The hub of our spraying drone is two 2.5 mm laminate plates with 40 mm between their inner faces. Between the arm clamps the plates need holding at that distance, at ten places. Both plates have a 3.4 mm hole at each place, for M3 screws from outside that reach up to 6.5 mm past the plate. At two of the places a service opening's edge passes 9 mm from the hole's centre, and the opening must stay clear. Loads are light: the plates must neither flutter nor close up when someone leans on the hub. Expect spray mist and rinsing. With ten in a drone we use 1,000 a year.

This is a plain pillar with a thread in each end, cut from drawn 6061 bar. Each end is faced, chamfered, drilled and tapped in a collet, so the 40 mm length comes from the facing cuts.

A diameter of 7 mm leaves 2 mm of wall round the M3 thread and stays 5.5 mm clear of the opening's edge. The threads are 9 mm deep, so the longest screw, at 6.5 mm, can't bottom before it clamps the plate. The tap drill goes 2 mm further. That leaves 18 mm solid in the middle; drilling right through would save almost no weight. A 0.5 mm chamfer keeps the rims from cutting into the laminate.

CAD program (build123d, mm):

```python
"""Hub spacer."""

from build123d import *

PITCH = {3: 0.5, 4: 0.7, 5: 0.8, 6: 1}  # ISO metric coarse
LEAD = 0.5  # lead-in chamfer of bores and spigots
RUN_OUT = 2  # tap drill below a blind thread
HUB_GAP = 40
SPACER_D = 7
SPACER_THREAD = 9
ON = (Align.CENTER, Align.CENTER, Align.MIN)
UNDER = (Align.CENTER, Align.CENTER, Align.MAX)
Z = Vector(0, 0, 1)


def facing(origin, way):
    """The place at origin whose z points that way."""
    return Location(Plane(origin, z_dir=way))


def bore(at, out, d, depth, lead=LEAD):
    """The room of a hole whose mouth lies at that point and looks along out, with a lead-in."""
    with BuildPart() as room:
        with Locations(facing(at, out)):
            Cylinder(d / 2, depth, align=UNDER)
            if lead:
                Cone(d / 2, d / 2 + lead, lead, align=UNDER)
    return room.part


with BuildPart() as spacer:
    Cylinder(SPACER_D / 2, HUB_GAP, align=ON)
    chamfer(spacer.edges().filter_by(GeomType.CIRCLE), LEAD)
    for at, out in (((0, 0, 0), -Z), ((0, 0, HUB_GAP), Z)):
        add(bore(at, out, 3, SPACER_THREAD, 0), mode=Mode.SUBTRACT)
        add(bore(at, out, 3 - PITCH[3], SPACER_THREAD + RUN_OUT, 0), mode=Mode.SUBTRACT)

result = spacer.part
```
